A drone's battery rides on a flat metal sled that can be clamped in several places along the fuselage. A rail under each side of the sled supports, guides and clamps it. One design serves both sides, turned round; 800 a year.

Datum: the clamp screw's axis on the top face of the tray; x outward, y along the fuselage, z up.
- The tray is 3 mm thick, with holes of 8.2 mm at the origin and 4.2 mm at y = -46 and 46. Nothing may stand out below it.
- The sled is 1.5 mm thick, and its edge runs at x = 4.5. It is lowered in from above, then slid along y.
- Straps 1.2 mm thick pass under the sled and must not rub on the tray. They come up through slots in the sled, from x = -6.5 to -4.5.
- An M3 thumb screw comes down through the sled and reaches 4.5 mm below it. It is undone at every battery change. Its knob turns on top of the sled, on a round foot 9.4 mm wide.
- A hard landing pushes the sled along y with 190 N, shared by two rails.

The rail's height comes from the straps: 3 mm under the sled leaves 1.8 mm below a 1.2 mm strap. Along the outer side a fence rises another 3 mm, with its face at x = 4.8, so the sled has 0.3 mm of play. The fence's top edge is bevelled to lead the sled in from above.

The knob's foot reaches x = 4.7, so a fence that stood upright to the sled's top would clear it by only 0.1 mm. Printed parts vary by more than that, and a foot that catches on the fence does not press fully on the sled. The bevel therefore starts at z = 4, which is 0.5 mm below the sled's top. The gap at the sled's top is then 0.4 mm, and 1 mm of upright face still guides the sled's edge.

Three pegs, each 3 mm long, drop into the tray's holes and end flush below. They place the rail for gluing and take the landing load in shear. Half of 190 N on the middle peg alone is 95 / 37.7 = 2.5 MPa.

That peg is 8 mm wide because the screw's thread runs into it. Rail and peg together give 6 mm of depth for a heat-set brass insert in a 4 mm bore. A thread cut in plastic would wear out with daily use.

At 112 mm the rail supports a good length of the sled. I print it in PA12: fence, pegs and bore come out in one piece, without a tool.

The model, in build123d:

```python
"""Sled rail. Lifts the sled's straps clear of the tray and guides its edge. Its middle peg holds the insert for the thumb screw."""

from build123d import *

CUT = Mode.SUBTRACT
PLY = 3
LEAD_IN = 0.5
SLED_W = 98
CLAMP_X = 44.5
RAIL_L, RAIL_H, RAIL_PEGS = 112, 3, [(-46, 4), (0, 8), (46, 4)]  # pegs: y and diameter


def boss(d, zs, x=0, y=0, mode=Mode.ADD, at=Location()):
    """An upright cylinder."""
    with Locations(at * Pos(x, y, sum(zs) / 2)):
        Cylinder(d / 2, abs(zs[1] - zs[0]), mode=mode)


def outline(points, radius=0, plane=Plane.XY):
    """A sketch of a polygon with rounded corners."""
    turning = sum(a[0] * b[1] - a[1] * b[0] for a, b in zip(points, [*points[1:], points[0]]))
    with BuildSketch(plane) as sketch:
        Polygon(*(points if turning > 0 else points[::-1]), align=None)
        if radius:
            fillet(sketch.vertices(), radius)
    return sketch.sketch


fence = SLED_W / 2 - CLAMP_X + 0.3
with BuildPart() as rail:
    section = [(-4.5, 0), (fence + 2.5, 0), (fence + 2.5, RAIL_H + 3), (fence + 1.2, RAIL_H + 3), (fence, RAIL_H + 1), (fence, RAIL_H), (-4.5, RAIL_H)]  # the bevel starts below the sled's top, clear of the knob's foot
    extrude(outline(section, plane=Plane.XZ), RAIL_L / 2, both=True)
    for y, d in RAIL_PEGS:
        boss(d, (-PLY, 0), 0, y)
    chamfer(rail.edges().group_by(Axis.Z)[0], LEAD_IN)
    boss(4, (-PLY, RAIL_H), mode=CUT)  # heat-set insert M3

result = rail.part
```
